This gear turns the innermost upright shaft of a robot's wrist at a third of its pinion's speed, with 12 N m at peak and 283 rpm. Heights count from the upper face of the shaft's 12 × 21 × 5 mm bearing, on which a 16 mm shim ring, nominally 0.5 mm thick, lies: the shaft is 10 mm across four flats and 12 mm over its corners up to 12 mm, with an M5 thread in its end. The pinion has 14 teeth of module 2, shifted 0.3 modules, and leans 20° outward at the top; its middle lies 56.7 mm from the gear's axis, 1 mm up. At assembly, two more such pinions slide down past this gear on axes 120° and 240° round. Keep within 50 mm radius; it runs in grease, 200 a year, and we have no tooth grinder.

A third of the speed from 14 teeth means 42 teeth. That number also divides by three, so tooth gaps face all three pinions at once and the other two can slide past.

Because the pinion leans, the teeth are conical: the gear grows toward the top by tan 20° per millimetre. A shim 0.1 mm thicker lifts the gear and so opens the mesh by 0.036 mm, and the fitter sets the backlash with it.

The mesh runs at 43 mm radius, so the peak tooth force is 12 / 0.043 = 280 N, and 8 mm of face is enough. The largest tip radius is 46.2 mm.

I turn the gear from tempered 31CrMoV9, mill the teeth to size and nitride it, since this hardens them without the distortion that grinding would have to remove. The 10 mm square is ground last. It bears on 11.5 mm of shaft with about 71 MPa at peak. A 17.5 mm foot rests on the shim, and a 24 mm hub takes the end washer.

The part in CadQuery (millimetres):

```python
"""Roll gear, upright along z. The bearing's upper face, from which the brief counts heights, lies at TUBE_TOP, z = -64.96."""

import math
import cadquery as cq


def sin(degrees):
    return math.sin(math.radians(degrees))


def cos(degrees):
    return math.cos(math.radians(degrees))


def tan(degrees):
    return math.tan(math.radians(degrees))


HEADINGS = (-90, 30, 150)
PLATFORM_R = 80
INPUT_TILT = 20
INPUT_MODULE = 2
PINION_TEETH = 14
PINION_SHIFT = 0.3
GEAR_TEETH, GEAR_R = (35, 39, 42), (35, 39, 43)  # J4, J5, J6; the upper two divide by three, so that each pinion slides in past them
GEAR_WIDTH = 8
STUB = 0.8
BACKLASH = 0.02
SHIM = 0.5
SQUARE_D, SQUARE_FLATS, SQUARE_CORNER = 12, 10, 1.5  # a four-sided shaft seat: over its corners, across its flats, the radius of the hub's corners
PINION_R = INPUT_MODULE * (PINION_TEETH / 2 + PINION_SHIFT)
PINION_AT = [(PLATFORM_R - PINION_R * cos(INPUT_TILT) - r) / sin(INPUT_TILT) for r in GEAR_R]
GEAR_Z = [PINION_R * sin(INPUT_TILT) - along * cos(INPUT_TILT) for along in PINION_AT]
TUBE_TOP = GEAR_Z[1] + GEAR_WIDTH / 2 + 1
ROLL_GEAR_TOP = TUBE_TOP + 12.5
ROLL_GEAR_HUB = 24
ROLL_GEAR_FOOT = TUBE_TOP + SHIM


def above(z):
    return cq.Workplane("XY", origin=(0, 0, z))


def square_hole(z, depth):
    """Upwards from z, countersunk over the shaft's corners."""
    lead = (SQUARE_D - SQUARE_FLATS) / 2 + 0.2
    hole = above(z).rect(SQUARE_FLATS, SQUARE_FLATS).extrude(depth).edges("|Z").fillet(SQUARE_CORNER)
    lead_in = cq.Solid.makeCone(SQUARE_FLATS / 2 + lead, SQUARE_FLATS / 2, lead, pnt=cq.Vector(0, 0, z))
    return hole, cq.Workplane(obj=lead_in)


def spaced(first, last, count=10):
    return [first + (last - first) * k / (count - 1) for k in range(count)]


def involute(angle):
    return math.tan(angle) - angle


def conical_gap(axis, rise):
    """One flank of a conical involute gear from root to tip, as (radius, degrees from the gap's middle), so far above its middle."""
    r, pressure = INPUT_MODULE * GEAR_TEETH[axis] / 2, math.atan(tan(20) * cos(INPUT_TILT))
    shift = GEAR_R[axis] - r + rise * tan(INPUT_TILT)
    half = (math.pi * INPUT_MODULE / 2 - 2 * shift * math.tan(pressure) + BACKLASH / 2) / (2 * r)
    radii = [r + shift + k * INPUT_MODULE / cos(INPUT_TILT) for k in spaced(-1, STUB)]
    return [(q, math.degrees(half - involute(pressure) + involute(math.acos(min(1, r * math.cos(pressure) / q))))) for q in radii]


def toothed(z, teeth, flank, first):
    """A gear's outline from the flank of one gap; that gap lies at the angle first."""
    def at(k, i, side):
        radius, angle = flank[i]
        a = first + 360 * k / teeth + side * angle
        return cq.Vector(radius * cos(a), radius * sin(a), z)

    edges = []
    for k in range(teeth):
        edges += [
            cq.Edge.makeSpline([at(k, i, side) for i in range(len(flank))], parameters=list(range(len(flank))))
            for side in (-1, 1)
        ]
        edges += [cq.Edge.makeLine(at(k, 0, -1), at(k, 0, 1)), cq.Edge.makeLine(at(k, -1, 1), at(k + 1, -1, -1))]
    return cq.Wire.assembleEdges(edges)


def conical_teeth(axis):
    return [toothed(GEAR_Z[axis] + rise, GEAR_TEETH[axis], conical_gap(axis, rise), HEADINGS[axis]) for rise in (-GEAR_WIDTH / 2, 0, GEAR_WIDTH / 2)]


foot = above(ROLL_GEAR_FOOT).circle(17.5 / 2).extrude(GEAR_Z[2] - ROLL_GEAR_FOOT).edges("<Z").chamfer(0.3)
hub = above(GEAR_Z[2]).circle(ROLL_GEAR_HUB / 2).extrude(ROLL_GEAR_TOP - GEAR_Z[2]).edges(">Z").chamfer(0.3)
hole, lead_in = square_hole(ROLL_GEAR_FOOT, 20)

gear = (
    cq.Workplane(obj=cq.Solid.makeLoft(conical_teeth(2)))
    .union(foot.union(hub))
    .cut(hole)
    .cut(lead_in)
)

result = gear
```
